When the two levers of a robot's shoulder fold together too far, a cushion on one has to catch the other before iron meets iron. It stands on a steel plate 56 × 46 × 8 mm, held by one central M8 cap screw whose head is 13 mm across and 8 mm high. The other lever comes down on it 305 mm from their common pivot, and from first touch it may travel about 21 mm. That lever covers only one side of the plate's 46 mm width: its edge, rounded by 12 mm, runs about 3 mm past the screw's axis. The drive pushes with up to 7 kN m, which is 23 kN at that point. Oil mist and dust are around, at 5 to 40 °C. Yearly need: 300.

A 21 mm stroke under 23 kN calls for a thick block of hard rubber. I use NBR of about 90 Shore A, because it stands oil, pressed straight onto the steel plate in a two-part mould so that the bond holds it.

The foot is 52 × 42 mm, which leaves a 2 mm steel rim for the mould. The height is 37 mm. After the full 21 mm, 16 mm of rubber remain, twice the height of the screw head, so the lever never strikes the screw.

The sides lean in by 3°, which frees the block from the mould. The upper edge has a 4 mm radius and the corners 8 mm, so that they don't tear. A 16 mm bore lets the screw in from above. The lever bears on only some 24 of the foot's 42 mm width, about 1100 mm² of rubber, so 23 kN presses it with 21 MPa, against 12 MPa if the lever covered it all. Whether it holds the drive's peak within the stroke is to be tested, under a punch with the lever's edge.

The part in CadQuery (millimetres):

```python
"""Arm buffer: the rubber alone. z = 0 is the underside of its steel plate, so the rubber starts at z = 8."""

import cadquery as cq

ARM_BUFFER = (52, 42, 37)
BUFFER_HOLE = 16
BUFFER_BACK_T = 8

size = ARM_BUFFER

buffer = (
    cq.Workplane("XY", origin=(0, 0, BUFFER_BACK_T))
    .placeSketch(cq.Sketch().rect(size[0], size[1]).vertices().fillet(8))
    .extrude(size[2], taper=3)
    .faces(">Z")
    .edges()
    .fillet(4)
    .faces(">Z")
    .workplane(origin=(0, 0, 0))
    .hole(BUFFER_HOLE)
)

result = buffer
```
